A hollow robot arm of cast iron has two windows through which fitters reach the cable clamps inside. Each is 52 × 78 mm with 17 mm corner radii, in a flat wall 8 mm thick, and needs a closure that a fitter can push in and pull out by hand, without tools or loose screws. It keeps dust out, has to stay put while the arm swings at 175°/s, and may meet traces of gear oil. That makes 2,400 closures a year.

Without screws, the closure has to hold by its own squeeze, so it is rubber. NBR stands the oil. Compression moulding suits a short, thick piece at 2,400 a year, with a simple two-part mould.

A hollow skirt, 10 mm deep, goes into the window. Next to the head it is 0.8 mm oversize on every side. It tapers by 6°, so its tip is about 0.25 mm undersize and finds the opening by itself. The squeeze grows over the last millimetres of the push.

The skirt's wall is 3.3 mm at the tip and 4.6 mm at the root: it can give inward, where a solid block would be hard to press in. The taper and the hollow's own draft also release the piece from the mould.

A 3 mm head laps 2.5 mm over the window's edge. It stops the plug, covers the cast edge and gives fingers something to pull.

The model, in CadQuery:

```python
"""Window plug. Shuts a window of the lower arm."""

import cadquery as cq

DRAFT = 1.5

WINDOW = (52, 78, 17)  # width, length, corner radius


def inset(corners, wall):
    """A convex outline moved in by the wall."""
    width, length, radius = corners
    return (
        cq.Sketch()
        .rect(width - 2 * wall, length - 2 * wall)
        .vertices()
        .fillet(radius - wall)
    )


PLUG_HEAD, PLUG_LAP, PLUG_SKIRT, PLUG_WALL, PLUG_SQUEEZE = 3, 2.5, 10, 3.5, 0.8

head = cq.Workplane("XY").placeSketch(inset(WINDOW, -PLUG_LAP)).extrude(PLUG_HEAD)

skirt = (
    cq.Workplane("XY", origin=(0, 0, PLUG_HEAD))
    .placeSketch(inset(WINDOW, -PLUG_SQUEEZE))
    .extrude(PLUG_SKIRT, taper=4 * DRAFT)
)

# The hollow narrows downwards from the rim of the skirt
hollow = (
    cq.Workplane(cq.Plane((0, 0, PLUG_HEAD + PLUG_SKIRT), (1, 0, 0), (0, 0, -1)))
    .placeSketch(inset(WINDOW, PLUG_WALL))
    .extrude(PLUG_SKIRT, taper=DRAFT)
)

plug = head.union(skirt).cut(hollow)

result = plug
```
